An electrical cabinet on a field robot stands on four rubber mounts, and two of them lie beyond the frame beam that carries the others. Design the support for one such mount: it starts from the beam's upright steel face, 200 mm high over corners of 10 mm radius, and holds the mount's centre 125 mm out from that face, with the seat level with the beam's top. The mount's foot is 30 mm across and has an M8 stud 20 mm long pointing down; it presses with 200 N at rest and up to 600 N over bumps, in rain and mud, and 48 supports are needed a year.

The load is small: 600 N at 125 mm makes 75 N m. A welded stub of stock tube is therefore enough, and it needs only a saw cut and one hole.

I take S235 hollow section 60 high, 40 wide and 4 thick. Its section modulus is about 10.3 cm³, so the stress at the beam is about 7 MPa. That counts on the top wall, which carries the pull. The beam's rounded corner falls away from its square end, by 2 mm at the wall's underside and 10 mm at its top, so the weld there fills this groove in two or three runs. The top is flat over its middle 24 mm, so the mount's 30 mm foot overhangs the flat by 3 mm on each side.

The stub is 150 long, which leaves 25 mm beyond the mount's centre, 10 more than the foot's radius. An 11 mm hole in the top wall takes an M8 rivet nut, because a 4 mm wall would give an M8 thread only about three turns. The hollow below leaves room for the 20 mm stud. The hole is drilled in a jig, and the piece is powder coated with the frame after welding.

The model, in build123d:

```python
"""Cabinet bearer. It lies along x with its middle at the origin: the end at x = 75 is welded to the beam's face, and the seat is at z = 30."""

from functools import cache
from build123d import *

STEER_Y = 1000
BEAM = (100, 200, 5)
BEARER = (40, 60, 4)
BEARER_LENGTH = 150
MOUNT_Y = (825, 1020)
DOWN = (0, 0, -1)
UNDER = (Align.CENTER, Align.CENTER, Align.MAX)
RIVET_NUT = {5: (7, 11), 6: (9, 13), 8: (11, 15), 10: (13, 18)}  # hole, and length as set


def aim(point, way):
    """A place at the point, with its -z along the way of the drill or screw."""
    return Plane(origin=point, z_dir=-Vector(way)).location


def peg(d, length, way, points, mode=Mode.ADD):
    with Locations(*[aim(p, way) for p in points]):
        Cylinder(d / 2, length, align=UNDER, mode=mode)


def drill(d, depth, way, points):
    peg(d, depth, way, points, Mode.SUBTRACT)


def tube(size, length, mitred=False):
    """A stock hollow section along x, its middle at the origin; mitres shorten the +y side."""
    w, h, wall = size
    with BuildSketch(Plane.YZ, mode=Mode.PRIVATE) as section:
        RectangleRounded(w, h, 2 * wall)
        RectangleRounded(w - 2 * wall, h - 2 * wall, wall, mode=Mode.SUBTRACT)
    extrude(section.sketch, length / 2, both=True)
    for side in (-1, 1) if mitred else ():
        split(bisect_by=Plane(origin=(side * length / 2, -w / 2, 0), z_dir=(side, 1, 0)), keep=Keep.BOTTOM)


BEARER_Y = STEER_Y - BEAM[0] / 2 - BEARER_LENGTH / 2


@cache
def make_cabinet_bearer():
    with BuildPart() as bearer:
        tube(BEARER, BEARER_LENGTH)
        drill(RIVET_NUT[8][0], BEARER[2], DOWN, [(MOUNT_Y[0] - BEARER_Y, 0, BEARER[1] / 2)])
    return bearer.part


result = make_cabinet_bearer()
```
